This sliding floor carries the splices and cables of a rack patch panel. Datum: front edge y = 0, underside z = 0, centre x = 0; mm.

- It slides on runners with webs 428.5 apart. Claws hang over its sides at z 16.75, inward to x ±209, and must stop it at y 244. Raising the front must free it.
- The rear end passes an opening 38 high, 399 wide above z 22.
- The runners belong to a carriage. With the drawer pushed in, the carriage's cross bar stands behind the rear wall, at y 242.5 to 244: up to z 5.5, and from x ±194 to ±211 up to z 36.5.
- Rear, near y 242: four PG13.5 glands (22 holes), an entry for a 10 wide drop cable laid in from above, an M4 earth point.
- On the floor: M3 fixings at y 125.5, x 0, ±21.5 and ±137; 2.9 pegs at x ±128, y 103.5 and 147.5.
- A front plate's foot, 388 wide, laps the front 12.
- Cables need tie points that take a pull.
- Load: 20 N of contents; 250 N sideways at the front.
- Indoors; 10,000 a year.

Turret-punched and folded from 1.2 mm DC01, the drawer is a floor with two low sides and a rear wall. It is 427.4 mm wide, which leaves about 0.5 mm a side before coating. The sides are 16 mm high and clear the claws by 0.75 mm.

Each side runs on 5 mm past the rear wall and ends in a tooth 18.3 mm high, which meets the claw at y 244. Being behind the wall, the teeth dip as the front is raised, and pass under the claws.

The rear wall, 394 x 36.5 mm, fits the opening. Its drop cable entry is a slot 12 mm wide, open at the top.

Six bridges, 26 x 5 mm, are lanced upward from the floor as tie points. They leave the underside flat for sliding. Standoffs and the earth nut are clinched in, as the sheet is too thin to tap. Fourteen 3.5 mm holes and four slots stay free.

CAD program (FreeCAD, mm):

```python
"""Drawer."""

import FreeCAD as App
import Part
from FreeCAD import Vector
from math import radians, tan

SIDES = (-1, 1)
T, BEND_R = 1.21, 1.2
RELIEF_PAST = 0.8
RELIEF_L = T + BEND_R + RELIEF_PAST
NUT_HOLE = 5.4  # for an M4 clinch nut
STANDOFF_D = 4.2
CROP = 1.5  # off free corners
DEPTH = 242
CARRIAGE_T = 1.52
SLIDE_PLAY = 0.75  # under the claws, before painting
DRAWER_W, SIDE_H = 427.4, 16
REAR_W, REAR_H = 394, 36.5  # it passes an opening 399 wide and 38 high
GLAND_D, GLAND_Z, GLANDS_X = 22, 20.5, (-170, -132, 132, 170)  # for PG13.5, whose hexagon clears the cross bar
DROP_W, DROP_H = 12, 16  # drop cable entry
EARTH_X = 40  # M4 earth point in the rear wall, on bare metal
TAIL_L = 5  # each side runs on past the rear wall, so that its end dips as the front is raised
SIDE_L = DEPTH + TAIL_L
TOOTH_L, TOOTH_H = 3, SIDE_H + SLIDE_PLAY + CARRIAGE_T  # a tooth ends each side and meets a claw of the carriage
BRIDGE_L, BRIDGE_W, BRIDGE_H = 26, 5, 3.5
RIGHT_BRIDGES = ((177, 96, 0), (177, 194, 0), (103.5, 196, 46))
BRIDGES = [(s * x, y, 90 - s * slant) for s in SIDES for x, y, slant in RIGHT_BRIDGES]
MIDDLE_Y, HOLE_D = 125.5, 3.5
RIGHT_HOLES = {198: (168.5, 203.5), 105: (55.5, MIDDLE_Y), 200: (19.5, 26.5, 33.5)}  # x: ys
HOLES = [(s * x, y) for s in SIDES for x, ys in RIGHT_HOLES.items() for y in ys]
SLOT, SLOTS_X, SLOT_Y = (8, 4), (-195, -77, 77, 195), 234
SPOOL_X = 116
SPOOL_SCREW = 21
PEG_X = 12
PEG_Y = 22
TRAY_SCREW_X = 21.5
PEG_HOLES = [(s * (SPOOL_X + PEG_X), MIDDLE_Y + y) for s in SIDES for y in (-PEG_Y, PEG_Y)]
SCREWS_X = [s * x for x in (TRAY_SCREW_X, SPOOL_X + SPOOL_SCREW) for s in SIDES]
STANDOFFS = [(x, MIDDLE_Y) for x in (0, *SCREWS_X)]  # the middle one takes a user's own tray
ORIGIN, X_AXIS, Z_AXIS = Vector(0, 0, 0), Vector(1, 0, 0), Vector(0, 0, 1)


def edges_along_y(shape, z):
    """The edges along y at height z."""
    return [e for e in shape.Edges
            if abs(e.tangentAt(e.FirstParameter).y) > 0.99
            and all(abs(v.Z - z) < 1e-4 for v in e.Vertexes)]


def slot(length, width):
    """A slot's cutter along x, T high, centred on the origin."""
    r = width / 2
    c = length / 2 - r
    outline = Part.Wire([
        Part.Arc(Vector(c, -r, 0), Vector(c + r, 0, 0), Vector(c, r, 0)).toShape(),
        Part.makeLine(Vector(c, r, 0), Vector(-c, r, 0)),
        Part.Arc(Vector(-c, r, 0), Vector(-c - r, 0, 0), Vector(-c, -r, 0)).toShape(),
        Part.makeLine(Vector(-c, -r, 0), Vector(c, -r, 0)),
    ])
    return Part.Face(outline).extrude(Vector(0, 0, T))


def tie_bridge():
    """A tie bridge along x, on the drawer's floor."""
    foot, crown, mitre = BRIDGE_L / 2, BRIDGE_L / 2 - BRIDGE_H, T / 2 * tan(radians(22.5))
    right = [(crown - mitre, BRIDGE_H), (foot - mitre, 0), (foot + mitre, 0), (foot + mitre, T),
             (crown + mitre, BRIDGE_H + T)]
    left = [(-x, z) for x, z in reversed(right)]
    points = [Vector(x, -BRIDGE_W / 2, z) for x, z in right + left]
    return Part.Face(Part.makePolygon(points + points[:1])).extrude(Vector(0, BRIDGE_W, 0))


rear_bend, outer_r = DEPTH - RELIEF_L, BEND_R + T

# Floor and sides; each side ends in a tail with a tooth
inside = Part.makeBox(DRAWER_W - 2 * T, SIDE_L, TOOTH_H - T, Vector(T - DRAWER_W / 2, 0, T))
inside = inside.makeFillet(BEND_R, edges_along_y(inside, T))
above_sides = Part.makeBox(DRAWER_W, SIDE_L - TOOTH_L, TOOTH_H - SIDE_H, Vector(-DRAWER_W / 2, 0, SIDE_H))
relief = Part.makeBox(DRAWER_W, RELIEF_L + TAIL_L, RELIEF_L, Vector(-DRAWER_W / 2, rear_bend, 0))
drawer = Part.makeBox(DRAWER_W, SIDE_L, TOOTH_H, Vector(-DRAWER_W / 2, 0, 0))
drawer = drawer.makeFillet(outer_r, edges_along_y(drawer, 0))
drawer = drawer.cut(inside).cut(above_sides).cut(relief)

# Rear wall, with the cable entries and the earth point
rear_x = -REAR_W / 2
bend_y = DEPTH - outer_r
bend_centre = Vector(rear_x, bend_y, outer_r)
bend_middle = Vector(0, 1, -1).normalize()
floor_lines = Part.makePolygon([
    Vector(rear_x, bend_y, T),
    Vector(rear_x, rear_bend, T),
    Vector(rear_x, rear_bend, 0),
    Vector(rear_x, bend_y, 0),
])
outer_bend = Part.Arc(
    Vector(rear_x, bend_y, 0),
    bend_centre + bend_middle * outer_r,
    Vector(rear_x, DEPTH, outer_r),
).toShape()
wall_lines = Part.makePolygon([
    Vector(rear_x, DEPTH, outer_r),
    Vector(rear_x, DEPTH, REAR_H),
    Vector(rear_x, DEPTH - T, REAR_H),
    Vector(rear_x, DEPTH - T, outer_r),
])
inner_bend = Part.Arc(
    Vector(rear_x, DEPTH - T, outer_r),
    bend_centre + bend_middle * BEND_R,
    Vector(rear_x, bend_y, T),
).toShape()
profile = Part.Wire(floor_lines.Edges + [outer_bend] + wall_lines.Edges + [inner_bend])
rear = Part.Face(profile).extrude(Vector(REAR_W, 0, 0))
rear = rear.makeChamfer(CROP, edges_along_y(rear, REAR_H))

entries = [Part.makeCylinder(d / 2, T, Vector(x, DEPTH, GLAND_Z), Vector(0, -1, 0))
           for x, d in [(x, GLAND_D) for x in GLANDS_X] + [(EARTH_X, NUT_HOLE)]]
drop = slot(2 * DROP_H, DROP_W).rotated(ORIGIN, Z_AXIS, 90).rotated(ORIGIN, X_AXIS, 90)
entries.append(drop.translated(Vector(0, DEPTH, REAR_H)))
drawer = drawer.fuse(rear.cut(entries)).removeSplitter()

# Holes, and the openings that the bridges leave
openings = [Part.makeCylinder(HOLE_D / 2, T, Vector(x, y, 0)) for x, y in HOLES + PEG_HOLES]
openings += [Part.makeCylinder(STANDOFF_D / 2, T, Vector(x, y, 0)) for x, y in STANDOFFS]
openings += [slot(*SLOT).translated(Vector(x, SLOT_Y, 0)) for x in SLOTS_X]
bridge_opening = Part.makeBox(BRIDGE_L, BRIDGE_W, T, Vector(-BRIDGE_L / 2, -BRIDGE_W / 2, 0))
bridge = tie_bridge()
bridges = []
for x, y, turn in BRIDGES:
    openings.append(bridge_opening.rotated(ORIGIN, Z_AXIS, turn).translated(Vector(x, y, 0)))
    bridges.append(bridge.rotated(ORIGIN, Z_AXIS, turn).translated(Vector(x, y, 0)))
drawer = drawer.cut(openings).multiFuse(bridges).removeSplitter()

result = drawer
Part.show(result)
```
